A servo motor's stator core is a ring of twelve equal segments, 72 mm long, each with one tooth. You are designing the sheet that the segments are stacked from.

Each tooth carries up to 1.6 mWb at 200 Hz. The rotor inside has eight poles and is 102.8 mm across. Outside is an aluminium housing with a 160 mm bore, which must hold the ring against 71.1 N m with the housing at 110 °C and the core at 120 °C.

A coil is wound on each tooth before the ring is closed. Each coil side is 8.8 mm wide at the yoke, narrower toward the bore, and 16.1 mm deep radially, over a 0.25 mm liner. An end insulator has two pegs, 2.44 mm across, at 72.8 mm from the axis and 5 mm either side of the tooth's middle. Its foot is hollow over the tooth, from 54.1 to 69.7 mm from the axis and 11.4 mm wide. Winder and assembly fixture both grip the segment by its back.

We need about 20.7 million a year.

Twenty million pieces call for a progressive die. I use 0.5 mm M400-50A, which suits 200 Hz.

The tooth is 15 mm wide: 1.6 mWb over 15 × 72 mm is 1.5 T. With eight poles, neighbouring teeth are 120° apart in phase, so the yoke takes up to 1/√3 of a tooth's flux, 0.92 mWb, and its 7.4 mm at the joints gives 1.7 T. That is past the steel's knee, but the yoke deepens on either side: only some 5 mm of it lies above 1.6 T, and at 10 000 A/m that costs about 50 A, which is little beside the rotor's magnets. The slot runs from 53.6 to 70.2 mm radius, enough for the coil and its liner. A 24.6 mm shoe leaves an opening of about 2.4 mm to the next tooth.

The outside is 160.25 mm across. Hot, the housing outgrows the core by about 0.14 mm, so 0.11 mm of grip remains.

A dovetail on one flank enters a groove on the next segment with 0.03 mm of play and locks the ring. Two half-sheared 3 mm pegs press each sheet into its neighbour. Were the sheets all alike, they would lock pack to pack as well. So in every 144th sheet, the first of a pack, the die pierces both spots right through, 3 mm across: this sheet has no pegs to enter the pack before, its holes take the next sheet's pegs, and a segment leaves the die as one pack. The program draws both: `result` is the pegged sheet, `first_lamination` the pierced one. The back has a notch, 4 × 3 mm, for winder and fixture.

CAD program (FreeCAD, mm):

```python
"""Stator lamination."""

import math
import FreeCAD as App
import Part
from FreeCAD import Vector

STATOR_SEAT_D = 160
TEETH = 12
SHEET = 0.5
SHRINK_FIT = 0.25
STATOR_D, STATOR_BORE = STATOR_SEAT_D + SHRINK_FIT, 104
TOOTH_W, SHOE_W, SLOT_IN, SLOT_OUT = 15, 24.6, 53.6, 70.2
TONGUE_R, TONGUE_NECK, TONGUE_W, TONGUE_H, TONGUE_PLAY = 76.3, 2.2, 3, 1.4, 0.03  # dovetails lock the ring
LOCK_D, LOCK_H, LOCK_FIT = 3, 0.25, 0.02  # half-sheared pegs: the die presses each sheet's into the pits of the one before
TOOTH_LOCKS = ((58, 0), (66, 0))  # under the insulator's hollow
BACK_NOTCH_W, BACK_NOTCH_DEPTH = 4, 3
PEG_X = 72.8
PEG_Y = 5
PEG_D = 2.5
LINER_T = 0.25


def polar(radius, angle):
    return Vector(radius * math.cos(math.radians(angle)), radius * math.sin(math.radians(angle)), 0)


def lean(depth, angle):
    return abs(depth) * math.tan(math.radians(angle))


def segment_outline():
    """One tooth with its share of the yoke, along +x; a dovetail on one side, its groove on the other."""
    half, outer, bore = 180 / TEETH, STATOR_D / 2, STATOR_BORE / 2

    def joint(side):
        turn = App.Rotation(Vector(0, 0, 1), side * half)
        neck, tip, high = (size + TONGUE_PLAY * (side < 0) for size in (TONGUE_NECK / 2, TONGUE_W / 2, TONGUE_H))
        points = [(TONGUE_R - neck, 0), (TONGUE_R - tip, high), (TONGUE_R + tip, high), (TONGUE_R + neck, 0)]
        return [turn.multVec(Vector(r, off, 0)) for r, off in points]

    def flank(side):
        return [Vector(math.sqrt(bore**2 - (SHOE_W / 2) ** 2), side * SHOE_W / 2, 0),
                Vector(SLOT_IN, side * SHOE_W / 2, 0),
                Vector(SLOT_IN, side * TOOTH_W / 2, 0),
                Vector(SLOT_OUT, side * TOOTH_W / 2, 0),
                Vector(SLOT_OUT, side * lean(SLOT_OUT, half), 0),
                *joint(side),
                polar(outer, side * half)]

    return flank(-1), flank(1)[::-1]


def stator_sheet():
    """The notch in its back holds a segment in the winder, and clocks the ring on the fixture that lowers it into the frame."""
    right, left = segment_outline()
    outline = Part.Wire([
        *Part.makePolygon(right).Edges,
        Part.Arc(right[-1], Vector(STATOR_D / 2, 0, 0), left[0]).toShape(),
        *Part.makePolygon(left).Edges,
        Part.Arc(left[-1], Vector(STATOR_BORE / 2, 0, 0), right[0]).toShape(),
    ])
    sheet = Part.Face(outline).extrude(Vector(0, 0, SHEET))
    corners = [e for e in sheet.Edges
               if e.BoundBox.ZLength > SHEET / 2 and abs(abs(e.CenterOfMass.y) - TOOTH_W / 2) < 0.01]
    sheet = sheet.makeFillet(2 * LINER_T, corners)

    holes = [Part.makeCylinder(PEG_D / 2, SHEET, Vector(PEG_X, y, 0)) for y in (PEG_Y, -PEG_Y)]
    notch = Part.makeBox(2 * BACK_NOTCH_DEPTH, BACK_NOTCH_W, SHEET,
                         Vector(STATOR_D / 2 - BACK_NOTCH_DEPTH, -BACK_NOTCH_W / 2, 0))
    notch = notch.makeFillet(0.3, [e for e in notch.Edges if e.BoundBox.ZLength > SHEET / 2])
    return sheet.cut([*holes, notch])


pegs = [Part.makeCylinder((LOCK_D + LOCK_FIT) / 2, LOCK_H, Vector(x, y, SHEET)) for x, y in TOOTH_LOCKS]
pits = [Part.makeCylinder(LOCK_D / 2, LOCK_H, Vector(x, y, 0)) for x, y in TOOTH_LOCKS]
lamination = stator_sheet().fuse(pegs).cut(pits).removeSplitter()

result = lamination
Part.show(result)
```
